We need the block that joins a multicopter's rear landing spring to its hull. The spring is a 35 mm round tube that crosses the craft. Its plane leans 29° forward, and it slopes 24.5° down toward the outside where it passes your part. An M8 bolt through its axis, square to that plane, carries it. As the spring flattens, the bolt must be free to move 6 mm outward.

Take the middle of that travel as datum. The hull's rail is 25 mm wide, with its flat underside 80 mm above. Two M8 bolts come down through it, one straight above the datum and one 55 mm ahead, and reach 15 mm below the rail. Along the rail you have 40 mm behind the datum and 90 mm ahead.

A hard landing pushes up with 1.6 kN at the spring's foot, 268 mm further aft. Expect mud and rain. 200 a year.

The spring has to slide and rock a little, so I hold it in a fork that is open below. The fork leans with the spring's plane. Its gap is 35.5 mm, and both cheeks have a slot 8.2 mm wide that lets the bolt travel 6 mm. 

The foot is 268 mm aft, so 1.6 kN there can roll the tube with up to 429 N m. The bolt passes that to the cheeks, 42.5 mm apart, as 10 kN up and down. If one side of a slot took it all, its 5.4 x 7 mm would see 267 MPa. That is too near 6061's yield, so I use 7075-T6.

Two wings spread the top along the rail for 116 mm and thin to 6 mm at their tips. The top is tapped M8, 18 mm deep, so no nuts are needed under the rail.

The outline is one profile, 25 mm thick like the rail, so it is milled from plate, then slotted, tapped and anodised.

The part in CadQuery (millimetres):

```python
"""Rear gear post."""

import math
import cadquery as cq

HALF = 375
BELLY_Z = 580
TUBE = 25
M8_CLOSE = 8.2
TRACK = 688
SKID_D = 35
ARCH_H = 598
ARCH_R = 510
ARCH_ANGLE = 78
FRONT_ARCH, REAR_ARCH = (338, 19), (-668, 29)  # station of the feet, forward rake
FORK_GAP, FORK_CHEEK, FORK_END, FORK_THROAT, FORK_FLARE, FORK_SLIDE = 35.5, 7, 14, 11.5, 8, 6  # an arch slides so far in each fork as it flattens
GEAR_BOLT_YS = {FRONT_ARCH: (478, 542), REAR_ARCH: (-400, -345)}
GEAR_THREAD = 18
POST_WINGS = {FRONT_ARCH: ((466, 12, 23), (578, 6, 15)), REAR_ARCH: ((-438, 6, 35), (-322, 6, 35))}
UP = cq.Vector(0, 0, 1)
RIGHT = cq.Vector(1, 0, 0)


def sin(degrees):
    return math.sin(math.radians(degrees))


def cos(degrees):
    return math.cos(math.radians(degrees))


def tan(degrees):
    return math.tan(math.radians(degrees))


def spot(place, *point):
    """Where a point of a placed piece lies."""
    return cq.Vector(*(place * cq.Location(cq.Vector(*point))).toTuple()[0])


ARCH_FLAT = TRACK - ARCH_H / tan(ARCH_ANGLE) - ARCH_R * tan(ARCH_ANGLE / 2)  # half of the straight crown
POST_X = HALF - TUBE / 2
POST_TURN = math.degrees(math.asin((POST_X - FORK_SLIDE / 2 - ARCH_FLAT) / ARCH_R))  # unloaded, the arch's bolts lie at the inner ends of their slots


def arch_place(arch):
    return cq.Location(cq.Vector(0, arch[0], SKID_D / 2), RIGHT, 90 - arch[1])


def arch_point(arch, turn):
    """On the centre line of the right half, where it has turned so far from the crown."""
    return spot(arch_place(arch), ARCH_FLAT + ARCH_R * sin(turn), ARCH_H - ARCH_R + ARCH_R * cos(turn), 0)


def arch_way(arch, way):
    return spot(arch_place(arch), *way.toTuple()) - spot(arch_place(arch), 0, 0, 0)


FORK_HALF = FORK_GAP / 2 + FORK_CHEEK


def post_place(arch, s):
    """In the middle of a post's slots: x through the cheeks, y up the arch's plane."""
    root = arch_point(arch, POST_TURN)
    return cq.Location(cq.Plane(origin=(s * POST_X, root.y, root.z), xDir=arch_way(arch, UP * -1), normal=RIGHT))


def post_top(arch, y, below=0):
    """A place on or under a post's top face, as the post sees it."""
    return post_place(arch, 1).inverse * cq.Location(cq.Vector(POST_X, y, BELLY_Z - below))


def stands_at(edge, points):
    """Whether an upright edge of the post passes through one of these outline points."""
    centre = edge.Center()
    return any(math.hypot(centre.x - p.x, centre.y - p.y) < 0.1 for p in points)


def post_body(arch):
    aft, fore = ([cq.Vector(k * FORK_HALF, -FORK_END, 0), cq.Vector(k * FORK_HALF, rise, 0),
                  spot(post_top(arch, tip, thickness), 0, 0, 0), spot(post_top(arch, tip), 0, 0, 0)]
                 for k, (tip, thickness, rise) in zip((-1, 1), POST_WINGS[arch]))
    roots = [aft[1], fore[1]]
    tips = [*aft[2:], *fore[2:]]
    throat = (
        cq.Workplane("XY", origin=(0, FORK_THROAT - FORK_GAP, -TUBE / 2))
        .slot2D(3 * FORK_GAP, FORK_GAP, 90)
        .extrude(TUBE)
    )
    return (
        cq.Workplane("XY", origin=(0, 0, -TUBE / 2))
        .polyline([(p.x, p.y) for p in (*fore, *reversed(aft))])
        .close()
        .extrude(TUBE)
        .edges("|Z")
        .filter(lambda e: stands_at(e, roots))
        .fillet(FORK_FLARE)
        .cut(throat)
        .edges("|Z")
        .filter(lambda e: stands_at(e, tips) or e.Center().y < 0.1 - FORK_END)
        .fillet(2)  # also the fork's lead-in
    )


arch = REAR_ARCH

bolt_slot = (
    cq.Workplane("YZ", origin=(-FORK_HALF, 0, 0))
    .slot2D(FORK_SLIDE + M8_CLOSE, M8_CLOSE, 90)
    .extrude(2 * FORK_HALF)
)
post = post_body(arch).cut(bolt_slot)
for y in GEAR_BOLT_YS[arch]:
    post = post.cut(cq.Workplane(cq.Plane(post_top(arch, y))).circle(4).extrude(-GEAR_THREAD))  # M8

result = post
```
